On the intermediate shaft of a robot's tool rotation, this part drives a 3GT belt, 20 mm wide, to a flangeless wheel of 72 teeth, at 3.6:1. It passes 3.6 N m at peak and reverses often.

The datum is the belt's lower edge, with heights upward. The shaft is 10 mm across with a 3 mm key and ends at 2.5 mm. A larger pulley sits on the same shaft from 20.5 mm up, and its smooth 23 mm boss guides the belt's upper edge. An M4 button screw on a washer, 12 mm across and 1.6 thick, draws both wheels up against a collar. A cover lies 3 mm below the datum, and nothing may touch it. We cannot cut teeth. The robot uses one, and 1,500 robots are built a year.

Seventy-two teeth at 3.6:1 leave 20 here, 18.3 mm outside. The belt pulls 3.6 / 0.00955 = 377 N at peak. The part is turned from bought toothed aluminium stock.

The toothed length is 21 mm, half a millimetre more than the belt at each edge. The neighbour's boss guides the top, so only the lower end needs a rim: a separate 1 mm ring on a 15.4 mm seat, staked with a small lip.

Screw and washer would foul the cover if they hung below the wheel. I sink them in a well, 13.5 mm across and 4 deep, and the lowest edge stays 1.1 mm off the cover. The well's floor stands 0.4 mm beyond the shaft's end, so the screw clamps the wheel and not the shaft. Friction between the faces then takes the reversals, and the key is the reserve. A tooth lies over the keyway, where the wall is thinnest.

CAD program (build123d, mm):

```python
"""Idler pinion. z = 0 at the foot of its teeth, 0.5 below the belt's lower edge; the shaft's end screw lies in its well."""

import math
from build123d import *

UP = (0, 0, 1)
STANDS = (Align.CENTER, Align.CENTER, Align.MIN)
PITCH = {3: 0.5, 4: 0.7, 5: 0.8, 6: 1.0, 8: 1.25, 10: 1.5}
TAP_DRILL = {3: 2.5, 4: 3.3, 5: 4.2, 6: 5.0, 8: 6.8, 10: 8.5}
TIGHT = 0.04  # on the diameter of a seat that is pressed in
KEYS = {8: (3, 1.8, 1.4), 10: (3, 1.8, 1.4), 11: (4, 2.5, 1.8)}  # DIN 6885 by shaft: width, depth in the shaft and in the hub
BELT_PITCH = 3
PITCH_LINE = 0.38
RIM_RING_T = 1
GROOVE_R, GROOVE_DEPTH, GROOVE_FLANK, GROOVE_TIP = 0.85, 1.14, 10, 0.25  # 3GT pulley groove
LIP = 0.4  # height and overhang of the lip that is staked over a pulley's rim
J4_SECOND = (20, 72)
PINION_WELL = (13.5, 4)
PINION_LOW = 371.5
PINION_TOP = 392.5
PINION_RING_SEAT = 15.4
PINION_BORE = 10


def outline(profile):
    """The corners of a turned section; a third number breaks that corner by a chamfer."""
    points = []
    for before, here, after in zip([profile[-1], *profile], profile, [*profile[1:], profile[0]]):
        if len(here) == 2:
            points.append(here)
            continue
        for other in (before, after):
            share = here[2] / math.dist(here[:2], other[:2])
            points.append((here[0] + (other[0] - here[0]) * share, here[1] + (other[1] - here[1]) * share))
    return points


def turn(profile, mode=Mode.ADD):
    """Revolves a section of (radius, height) about z."""
    with BuildSketch(Plane.XZ) as section:
        Polygon(*outline(profile), align=None)
    revolve(section.sketch, Axis.Z, mode=mode)


def drill_depth(holes):
    """A blind thread or reamed hole is drilled deeper, for the tool's lead."""
    if holes.through or holes.kind in ("drilled", "sunk"):
        return holes.depth
    return holes.depth + (2 * PITCH[holes.d] if holes.kind == "tapped" else 1)


def core_drill(holes):
    return {"tapped": TAP_DRILL.get(holes.d), "reamed": holes.d - 0.2}.get(holes.kind, holes.d)


def drill(*table):
    for holes in table:
        with Locations(*(Plane(at, z_dir=holes.way).location for at in holes.at)):
            Cylinder(holes.d / 2, holes.depth, align=STANDS, mode=Mode.SUBTRACT)
            if drill_depth(holes) > holes.depth:
                Cylinder(core_drill(holes) / 2, drill_depth(holes), align=STANDS, mode=Mode.SUBTRACT)


def cut_keyway(d):
    wide, _, deep = KEYS[d]
    Box(d / 2 + deep, wide, 100, align=(Align.MIN, Align.CENTER, Align.CENTER), mode=Mode.SUBTRACT)


def pulley_r(teeth):
    """Outside radius: the belt's cords run a little above it."""
    return teeth * BELT_PITCH / (2 * math.pi) - PITCH_LINE


def pulley_section(teeth):
    """Toothed pulley stock: round-bottomed 3GT grooves with rounded lips; a tooth stands on +x, over the keyway."""
    tip, flank = pulley_r(teeth), math.radians(GROOVE_FLANK)
    foot = (tip - GROOVE_DEPTH + GROOVE_R * (1 - math.sin(flank)), GROOVE_R * math.cos(flank))
    mouth = (foot[0] + 1, foot[1] + math.tan(flank))
    with BuildSketch() as groove:
        with BuildLine():
            bottom = ThreePointArc(foot, (tip - GROOVE_DEPTH, 0), (foot[0], -foot[1]))
            Polyline(bottom @ 1, (mouth[0], -mouth[1]), mouth, foot)
        make_face()
    with BuildSketch() as section:
        with Locations(Rot(0, 0, 180 / teeth)):
            Circle(tip)
            with PolarLocations(0, teeth):
                add(groove.sketch, mode=Mode.SUBTRACT)
        fillet([v for v in section.vertices() if math.hypot(v.X, v.Y) > tip - 0.01], GROOVE_TIP)
    return section.sketch


def toothed(profile, teeth, *holes, keyed=0):
    """A length of pulley stock, turned to a section."""
    heights = [z for _, z, *_ in profile]
    with BuildPart() as pulley:
        extrude(Pos(0, 0, min(heights)) * pulley_section(teeth), amount=max(heights) - min(heights), dir=UP)
        turn([(r + (r == pulley_r(teeth)), *rest) for r, *rest in profile], Mode.INTERSECT)
        if keyed:
            cut_keyway(keyed)
        drill(*holes)
    return pulley.part


def lip(r, inner, z, way, staked):
    """From a rim's seat at z to an inner radius: the lip over the rim, or the collar of like volume that it is staked from."""
    if staked:
        return [(r, z), (r + LIP, z), (r + LIP, z + way * LIP), (inner, z + way * LIP)]
    high = round(LIP * ((r + LIP) ** 2 - inner**2) / (r**2 - inner**2), 2)
    return [(r, z + way * high, 0.2) if r - inner > 1 else (r, z + way * high), (inner, z + way * high)]


def wheel_profile(teeth, bore_d, high):
    return [(bore_d / 2, 0, 0.5), (pulley_r(teeth), 0), (pulley_r(teeth), high), (bore_d / 2, high, 0.5)]


PINION_W, PINION_SEAT_R, PINION_FLOOR = PINION_TOP - PINION_LOW, (PINION_RING_SEAT + TIGHT) / 2, PINION_WELL[1] - RIM_RING_T - LIP
PINION_BLANK, PINION = ([(PINION_BORE / 2, PINION_FLOOR), (PINION_WELL[0] / 2, PINION_FLOOR), *lip(PINION_SEAT_R, PINION_WELL[0] / 2, -RIM_RING_T, -1, staked)[::-1], (PINION_SEAT_R, 0),
                         *wheel_profile(J4_SECOND[0], PINION_BORE, PINION_W)[1:]] for staked in (False, True))
profile = PINION

result = toothed(profile, J4_SECOND[0], keyed=PINION_BORE)
```
